Pupils wire up a tracker's electronics on a small platform, and this is its plate. It stands in dry rooms.

Datum: the centre of the breadboard, which is 165 x 55 mm and sticks on with its own adhesive.
- Three 4 mm binding posts stand in front at x = -64.5, -34.5 and -4.5 mm, y = -46.5 mm. Each has an 11 mm collar and a 7.8 mm spigot with two flats 6.3 mm apart, facing left and right, which must stop it turning. The studs reach 6 mm below the plate's top. Under the plate, each takes an insulating washer, 11 mm across and 1.5 mm thick, and a 2 mm nut.
- Four stick-on feet, 10 mm across and 5 mm high, 162 x 68 mm apart, are centred at y = -13 mm. They stand on a pine plank.

Pushing in a plug takes about 10 N. The surface should be black, and hands touch the edges. Room: 190 x 100 mm. We build 20 a year.

Everything stands on one flat face, so a laser-cut sheet is enough. At 180 x 93 mm the plate covers the breadboard, the posts' collars and all four feet. Its corners are R3; tumbling takes the sharpness off the edges.

Aluminium 5052-H32, 1.5 mm thick, is strong enough. A 10 N push midway between the front feet gives 10 x 162/4 = 405 N mm. The posts stand in line with these feet, so only the 32 mm strip in front of the breadboard is counted. Across a post's hole about 24 mm of it is left, with 9 mm³ of section modulus, so the stress is about 45 MPa. The alloy yields at about 190 MPa.

The thickness also suits the studs: they reach 4.5 mm below the plate, and the feet are 5 mm high. The same push would bend the bare plate by 10 x 162³/(48 x 70,000 x 26) = 0.5 mm if its whole width helped equally, and the front strip alone, with 9 mm⁴ instead of 26, by 1.4 mm. The truth lies between, so a stud may then touch the surface below. That is the pine plank, which stops the bending and doesn't short the posts.

The posts' holes are 8.2 mm round with flats 6.7 mm apart, so the spigots can't turn when a cap is tightened. That is 0.4 mm over the spigot, because the black powder coat takes up part of the gap. The plate conducts, so the spigots and the insulating washers must keep studs and nuts off it.

The model, in CadQuery:

```python
"""Backing plate. The origin is the middle of its underside, 13 mm in front of the breadboard's centre; +y points to the back and +z up."""

import cadquery as cq

PLATE_L, PLATE_W, PLATE_T, PLATE_R = 180, 93, 1.5, 3
BINDING_X, BINDING_Y, BINDING_PITCH = -64.5, -33.5, 30
BINDING_SPIGOT_D, BINDING_FLATS = 7.8, 6.3
BINDING_PLAY = 0.4  # in the plate's holes, before the powder coat
BINDING_PLACES = [(BINDING_X + n * BINDING_PITCH, BINDING_Y) for n in range(3)]


def flatted_round(d, flats, height):
    return (
        cq.Workplane("XY")
        .circle(d / 2)
        .extrude(height)
        .intersect(cq.Workplane("XY").rect(flats, d + 1).extrude(height))
    )


plate = (
    cq.Workplane("XY")
    .rect(PLATE_L, PLATE_W)
    .extrude(PLATE_T)
    .edges("|Z")
    .fillet(PLATE_R)
)
binding_hole = flatted_round(BINDING_SPIGOT_D + BINDING_PLAY, BINDING_FLATS + BINDING_PLAY, PLATE_T)
for x, y in BINDING_PLACES:
    plate = plate.cut(binding_hole.translate((x, y, 0)))

result = plate
```
